In a solar toy's gearbox a spur gear has to turn a crown gear on the same axis, at 23 rpm and up to 17 mN·m. Take the housing's middle plane as zero. The bearings are two plain holes of 2.1 mm in the plastic, one from -6.2 to a floor at -9.6 mm, the other from +5.1 to +9.6. Both gears have hexagonal bores, 1.77 mm across flats. The spur gear's bore is 4.2 mm long and its inner face must rest at -1.9; the crown's is 3.7 mm long and its inner face belongs at +1.3. Neither may drift inward. We build 200,000 toys a year with one such shaft each, and children handle it loose.

The gears need hexagons, the bearings need something round, and each gear needs a stop. One piece of 2 mm wire gives all three. Each end is headed to a hexagon 1.8 mm across flats, 0.03 tight in the gears. Its corners keep the wire's 2.0 mm, so the same ends run in the 2.1 mm holes.

Between -1.9 and +1.3 the wire stays round. The ends of that middle are the shoulders on which the gears stop, so no spacers or clips are needed.

The length is 18.8 mm, which leaves 0.2 to each bearing floor. At 17 mN·m the shear in a 1.8 mm core is about 15 MPa, low for C10C steel. At this volume heading beats turning, since it makes no chips and forms the flats as it goes. The ends are chamfered 0.3 mm for the press fits and for small fingers.

CAD program (build123d, mm):

```python
"""Short shaft."""

from math import atan2, cos, degrees, radians, sin
from build123d import *

LEAD_IN = 0.3  # lead-in chamfers
GEAR_FACE = 1.4
OUTPUT_X = -4.7
HUB_LENGTH = 1.4
CROWN_X = 3.8
CROWN_HUB = 2.5
SHAFT_D = 2
HEX_AF = 1.8
SHORT_SHAFT = 18.8
GROOVE_D = 1.6


def polar(radius, angle, origin=(0, 0)):
    return origin[0] + radius * cos(radians(angle)), origin[1] + radius * sin(radians(angle))


def bearing(a, b):
    return degrees(atan2(b[1] - a[1], b[0] - a[0]))


def shrunk(points, by):
    """The polygon with each side moved inward, counter-clockwise."""
    if sum(a[0] * b[1] - b[0] * a[1] for a, b in zip(points, points[1:] + points[:1])) < 0:
        points = points[::-1]
    moved = []
    for before, corner, after in zip(points[-1:] + points[:-1], points, points[1:] + points[:1]):
        first = bearing(before, corner)
        bend = (bearing(corner, after) - first + 180) % 360 - 180
        moved.append(polar(by / cos(radians(bend / 2)), first + 90 + bend / 2, corner))
    return moved


HUB_TOP = OUTPUT_X + GEAR_FACE + HUB_LENGTH  # the spur gear stops here on the shaft's round middle
SHORT_ROUND = (HUB_TOP, CROWN_X - CROWN_HUB)


def outline(points, radius=0, inset=0, plane=Plane.XY):
    """A closed outline of corners. An entry (corner, point) leaves its corner on an arc through that point."""
    sides = [p if isinstance(p[0], tuple) else (p, None) for p in points]
    with BuildSketch(plane) as sketch:
        if any(through for _, through in sides):
            with BuildLine():
                for (start, through), (end, _) in zip(sides, sides[1:] + sides[:1]):
                    ThreePointArc(start, through, end) if through else Line(start, end)
            make_face()
            if inset:
                offset(amount=-inset, kind=Kind.INTERSECTION)
        else:
            Polygon(*shrunk(points, inset), align=None)
        if radius:
            fillet(sketch.vertices(), radius)
    return sketch.sketch


def rounds(at, profile, mode=Mode.ADD, plane=Plane.XY):
    """A turned shape along the plane's normal, from (diameter, height) rows."""
    origin = plane.from_local_coords(at)
    points = [(0, profile[0][1]), *((d / 2, z) for d, z in profile), (0, profile[-1][1])]
    revolve(outline(points, plane=Plane(origin, plane.x_dir, -plane.y_dir)), Axis(origin, plane.z_dir), mode=mode)


length = SHORT_SHAFT
middle = SHORT_ROUND
grooves = ()

half = length / 2
with BuildPart() as shaft:
    rounds((0, 0), [(SHAFT_D - 2 * LEAD_IN, -half), (SHAFT_D, LEAD_IN - half), (SHAFT_D, half - LEAD_IN), (SHAFT_D - 2 * LEAD_IN, half)])
    for start, end in ((-half, middle[0]), (middle[1], half)):
        with BuildSketch(Plane.XY.offset(start)):
            Circle(SHAFT_D)
            RegularPolygon(HEX_AF / 2, 6, major_radius=False, mode=Mode.SUBTRACT)
        extrude(amount=end - start, mode=Mode.SUBTRACT)
    for start, end in grooves:
        with BuildSketch(Plane.XY.offset(start)):
            Circle(SHAFT_D)
            Circle(GROOVE_D / 2, mode=Mode.SUBTRACT)
        extrude(amount=end - start, mode=Mode.SUBTRACT)

result = shaft.part
```
